A vacuum gripper feels for the sheet with a sensor on a spring plunger, which hangs midway between two parallel rails. The rails are 40 mm wide with their centres 86 mm apart, and each has a slot underneath that takes M6 slot nuts, so the sensor can be moved along. The plunger has an M16 × 1 thread and is locked by 24 mm hexagons above and below; if the gripper is driven down too far it pushes up with 100 N at most. Light weight matters, and 200 pieces are needed a year.

A plain bar across both rails is enough. It is 126 mm long, which ends it flush with the rails' outer sides so that nothing catches on a sheet.

I take 32 × 10 mm flat bar in 6061, for its low weight. Its width leaves 4 mm beside each face of the 24 mm hexagons, and its thickness gives the plunger ten turns of thread. A push of 100 N in the middle bends the bar with 2.2 N m; beside the 16 mm hole that is about 8 MPa, so 6061 has plenty in hand.

Sawing to length is the only shaping. Two 6.6 mm holes, 86 mm apart, and the central thread are made in a drill jig. With just two screws to loosen, the bar slides along the rails to suit another blank.

The model, in CadQuery:

```python
"""Sensor bar."""

import cadquery as cq

CLEARANCE = {3: 3.4, 4: 4.5, 5: 5.5, 6: 6.6, 8: 9, 10: 11, 12: 13.5, 16: 17.5, 20: 22}

RAIL_X = 43
SENSOR_BAR = (126, 32, 10)
BAR_HOLES = [(-RAIL_X, 0), (RAIL_X, 0)]
SENSOR_TAP = 16

result = (
    cq.Workplane("XY")
    .box(*SENSOR_BAR, centered=(True, True, False))
    .faces(">Z")
    .workplane(origin=(0, 0, 0))
    .hole(SENSOR_TAP)
    .faces(">Z")
    .workplane(origin=(0, 0, 0))
    .pushPoints(BAR_HOLES)
    .hole(CLEARANCE[6])
)
```
